A lifting frame hangs from a four-leg wire bridle. One anchor is needed for each leg, so four in the year.

- Datum: the frame's vertical axis and the top of its 10 mm cover plate. Each anchor stands on a diagonal of the square frame.
- Shackle pin: centre 1020 mm from the axis and 90 mm up; 28 mm in diameter, jaw 43 mm wide.
- Under the plate, the webs of two channels meet in a corner 1103 to 1114 mm from the axis. The load should reach them directly. The plate itself ends at about 1140 mm.
- Pull: 40 kN at rest, 80 kN in waves, toward the axis and 37° above the horizontal.
- Sea spray and immersion.

The pull lies in the diagonal's upright plane, so a single plate standing in that plane takes it without side bending. It is laser-cut from 25 mm S355, which fits the jaw, then welded on and painted.

The hole is 30 mm, in a rounded top of 42 mm radius. At 80 kN the 27 mm on each side see 80,000 / (2 × 27 × 25) = 59 MPa.

At the foot the horizontal share, 64 kN at a height of 90 mm, tries to lift the outer end. The base is therefore 190 mm long and set outward, from 930 to 1120 mm, so that end stands over the corner of the webs. Bending and pull together give about 47 MPa there. The sides slope straight from the base to the eye.

The weld sets how far out the base can go. The cover plate's edges meet there at a right angle, and an 8 mm fillet has to run round the outer corners of the 25 mm foot. With the end at 1120 mm the edges pass 9 mm from those corners; at 1130 mm it would be only 2 mm.

The model, in OpenSCAD:

```openscad
// Pad eye. About its hole: x runs outward along the diagonal, y is up. The base runs out over the corner of the beams.

$fn = 96;

LIFT_BOSS = 42;
LIFT_T = 25;
TOP_PLATE_T = 10;
EYE_R = 1020;
EYE_RISE = 90;
EYE_BASE = [930, 1120];  // the base's outer corners stay 9 mm inside the cover plate's edges, for the weld
EYE_HOLE = 30;

inner = EYE_BASE[0] - EYE_R;
outer = EYE_BASE[1] - EYE_R;
top = [for (a = [40 : 2.5 : 145]) LIFT_BOSS * [cos(a), sin(a)]];

linear_extrude(height = LIFT_T)
    difference() {
        polygon(concat(top, [
            [inner, TOP_PLATE_T - EYE_RISE],
            [inner, -EYE_RISE],
            [outer, -EYE_RISE],
            [outer, TOP_PLATE_T - EYE_RISE]
        ]));
        circle(d = EYE_HOLE);
    }
```
